When a toy robot's legs slide together they become a four-burner stove, and this piece is the front of the left shin and so half of the cooker's top. From the top centre of the seam, the back shell has an outline 21 mm wide and 43.3 down with 1.2 corners, a 2 mm screw reaching 4.4 past the seam at 23.7 down, and 1.8 mm pins, 2 long, at 8.2 to each side, 5 and 23.7 down. The right shin touches the inner side when closed: its 4 mm peg, 4.4 long, enters there on the seam at 30.8 down and should be held lightly, and its raised hob rim arrives between 5.1 and 41.5 down, 1.9 wide at the top and 1.5 at the bottom. We need 100,000 a year, in one colour without paint.

With no paint, the stove has to be read from relief alone. I raise two burners 12.6 across by 2.4, each with four trivet bars at 3.0, and run the hob's rim round three sides. It stays open on the inner side, where the other leg's rim carries on.

The burners are hollowed from behind, which avoids thick discs that would sink. They are centred 15.1 and 32.4 down, and the single screw boss fits in the gap between them.

All relief faces the mould's opening, so self-coloured ABS in a two-plate injection mould does it, with 1.2 walls and a depth of 6. With upright sides the trivet bars and the hob's rim would drag in the mould, so they have 1 degree of draft, which takes 0.05 off each side of a bar's top. The peg's hole lies on the seam, half in each shell, and needs no side core. One rib in each half pinches the peg by 0.08 and keeps the stove shut. Four seats with 2.0 holes take the back shell's pins, since one screw can't locate the shells.

CAD program (build123d, mm):

```python
"""Shin front left."""

import math
from build123d import *

LEFT, RIGHT = -1, 1
WALL = 1.2
DRAFT, FINE_DRAFT = 1, 0.6
PLAY = 0.2  # running fits
SCREW_L = 6
PILOT_D = 1.6
BOSS_D = 4.3
DOWEL_D = 1.8
DOWEL_SEAT_D = 4
BORE_PLAY, RIB_W, BORE_LEAD_IN = 0.15, 0.8, 0.3
JOURNAL_GRIP = 0.08
LEG_W = 21
STOVE_KNOB_D, STOVE_KNOB_H, STOVE_KNOB_X = 4.2, 2.2, 7.7
PEG_D = 4
PEG_L = 4.4
SHIN_H = 43.3
SHIN_R = 1.2
SHIN_FRONT = 6
HOB_TOP, HOB_BOTTOM, HOB_RIM, HOB_RISE, HOB_EDGE = -5.1, -41.5, 1.9, 0.9, {LEFT: 9, RIGHT: 5.3}
BURNER_D, BURNER_H, BURNER_X, BURNER_Z = 12.6, 2.4, {LEFT: -0.2, RIGHT: -2.5}, [-15.1, -32.4]
TRIVET_R, TRIVET_L, TRIVET_W, TRIVET_H = 5.7, 3.4, 1.1, 3
SHIN_KNOB_Z, SHIN_PEG_Z = [-6.8, -15.5, -26.5, -35.2], -30.8
SHIN_SCREW, SHIN_DOWELS = (0, -23.7), [(-8.2, -5), (8.2, -5), (-8.2, -23.7), (8.2, -23.7)]
PLANES = {"X": (Plane.YZ, 1), "Y": (Plane.XZ, -1), "Z": (Plane.XY, 1)}


def disc(d, *centres):
    with BuildSketch() as sketch:
        with Locations(*(centres or [(0, 0)])):
            Circle(d / 2)
    return sketch.sketch


def outline(*corners):
    """A polygon through corners (u, v) or (u, v, radius)."""
    with BuildSketch() as sketch:
        Polygon(*[corner[:2] for corner in corners], align=None)
        for u, v, *radius in corners:
            if radius and radius[0]:
                fillet(sketch.vertices().sort_by_distance((u, v, 0))[0], radius[0])
    return sketch.sketch


def rect(u0, u1, v0, v1, r=0):
    """A rectangle with one corner radius, or four from the lower left anticlockwise."""
    (u0, u1), (v0, v1) = sorted((u0, u1)), sorted((v0, v1))
    radii = r if isinstance(r, tuple) else (r,) * 4
    return outline(*[(*corner, radius) for corner, radius in zip([(u0, v0), (u1, v0), (u1, v1), (u0, v1)], radii)])


def bars(length, width, *places):
    """Round-ended bars at places (u, v, angle)."""
    with BuildSketch() as sketch:
        with Locations(*[Location((u, v), angle) for u, v, angle in places]):
            SlotOverall(length, width)
    return sketch.sketch


def less(base, *cuts):
    with BuildSketch() as sketch:
        add(base)
        add(cuts, mode=Mode.SUBTRACT)
    return sketch.sketch


def prism(axis, sketch, start, end, taper=0, edge=0):
    """A sketch extruded from start to end; its sides are drafted by taper, and its far edge is rounded."""
    plane, sign = PLANES[axis]
    solids = []
    for face in sketch.faces():
        with BuildPart() as feature:
            extrude(face, amount=abs(end - start), dir=(0, 0, 1))
            if taper:
                draft(feature.faces().group_by(Axis.Z)[1], Plane.XY, taper)
            if edge:
                fillet(feature.faces().sort_by(Axis.Z)[-1].edges(), edge)
        solid = feature.solid() if (end - start) * sign > 0 else feature.solid().mirror(Plane.XY)
        solids.append(plane.offset(start * sign) * solid)
    return Part(solids)


def pad(*feature, **options):
    add(prism(*feature, **options))


def pocket(*feature, **options):
    add(prism(*feature, **options), mode=Mode.SUBTRACT)


def turned(axis, corners, at=(0, 0)):
    """A solid of revolution; corners are (place along the axis, radius) or (place, radius, fillet)."""
    plane, sign = PLANES[axis]
    profile = outline(*[(r, sign * h, *rest) for h, r, *rest in corners])
    with BuildPart() as feature:
        revolve(Plane.XZ * profile, Axis.Z)
    return plane * Pos(*at) * Rot(0, 0, 45) * feature.part


def tray(axis, plan, depth, edge, taper=DRAFT):
    """A half shell that stands on the seam; plan is (u0, u1, v0, v1, corner radii)."""
    u0, u1, v0, v1, r = plan
    inner = tuple(max(radius - WALL, 0.8) for radius in (r if isinstance(r, tuple) else (r,) * 4))
    pad(axis, rect(*plan), 0, depth, taper, edge)
    pocket(axis, rect(u0 + WALL, u1 - WALL, v0 + WALL, v1 - WALL, inner), 0, depth - math.copysign(WALL, depth), taper, 0.4)


def screw_bosses(axis, centres, floor, length=SCREW_L):
    """Cored bosses from the inside of the floor to the seam."""
    way = math.copysign(1, floor)
    pad(axis, disc(BOSS_D, *centres), floor + way * 0.2, 0, FINE_DRAFT)
    pocket(axis, disc(PILOT_D, *centres), 0, way * min(abs(floor) + 0.3, length), FINE_DRAFT)


def dowel_seats(axis, centres, floor):
    way = math.copysign(1, floor)
    pad(axis, disc(DOWEL_SEAT_D, *centres), floor + way * 0.2, 0, FINE_DRAFT)
    pocket(axis, disc(DOWEL_D + PLAY, *centres), 0, floor - way * 0.2, FINE_DRAFT)


def friction_ribs(d, grip, at=(0, 0), angle=0):
    """The section of two opposite ribs that pinch a pin or journal of diameter d."""
    return Pos(*at) * Rot(0, 0, angle) * less(rect(-d / 2 - PLAY, d / 2 + PLAY, -RIB_W / 2, RIB_W / 2), disc(d - grip))


def ribbed_bore(axis, d, grip, at, mouth, end, ribs, angle=0):
    """A running bore from its lead-in at mouth to end, with friction ribs on its last stretch."""
    way, r = math.copysign(1, end - mouth), (d + BORE_PLAY) / 2
    with BuildPart() as bore:
        add(turned(axis, [(mouth, 0), (mouth, r + BORE_LEAD_IN), (mouth + way * BORE_LEAD_IN, r), (end, r), (end, 0)], at))
        pocket(axis, friction_ribs(d, grip, at, angle), end - way * ribs, end)
    return bore.part


SHIN_PLAN = (-LEG_W / 2, LEG_W / 2, -SHIN_H, 0, SHIN_R)


def shin_peg_hole():
    """The left shin's shells pinch the right one's peg between two ribs, which keeps the stove shut."""
    return ribbed_bore("X", PEG_D, JOURNAL_GRIP, (0, SHIN_PEG_Z), LEG_W / 2, LEG_W / 2 - 2 * WALL, 2 * WALL - 0.5)


side = LEFT

face, floor, half = -SHIN_FRONT, WALL - SHIN_FRONT, LEG_W / 2
burners = [(BURNER_X[side], z) for z in BURNER_Z]
trivets = [(x + TRIVET_R * math.cos(math.radians(a)), z + TRIVET_R * math.sin(math.radians(a)), a) for x, z in burners for a in range(45, 360, 90)]
with BuildPart() as front:
    tray("Y", SHIN_PLAN, face, 0.6)
    # Half of the hob's rim, open toward the other leg
    hob = rect(-side * half, side * (HOB_EDGE[side] - HOB_RIM), HOB_BOTTOM + HOB_RIM - 0.4, HOB_TOP - HOB_RIM)
    pad("Y", less(rect(-side * (half - 0.8), side * HOB_EDGE[side], HOB_BOTTOM, HOB_TOP, 0.5), hob), face, face - HOB_RISE, DRAFT, 0.3)
    pad("Y", disc(BURNER_D, *burners), face, face - BURNER_H, 10, 0.6)
    pad("Y", bars(TRIVET_L, TRIVET_W, *trivets), face, face - TRIVET_H, DRAFT, 0.3)
    pocket("Y", disc(BURNER_D - 2 * WALL - 0.6, *burners), floor, floor - BURNER_H, 10)
    if side == RIGHT:
        pad("Y", disc(STOVE_KNOB_D, *[(STOVE_KNOB_X - 0.1, z) for z in SHIN_KNOB_Z]), face, face - STOVE_KNOB_H, 3, 0.6)
        pad("X", disc(PEG_D, (0, SHIN_PEG_Z)), WALL - half, -half - PEG_L, edge=0.6)
    else:
        add(shin_peg_hole(), mode=Mode.SUBTRACT)
    screw_bosses("Y", [SHIN_SCREW], floor)
    dowel_seats("Y", SHIN_DOWELS, floor)

result = front.part
```
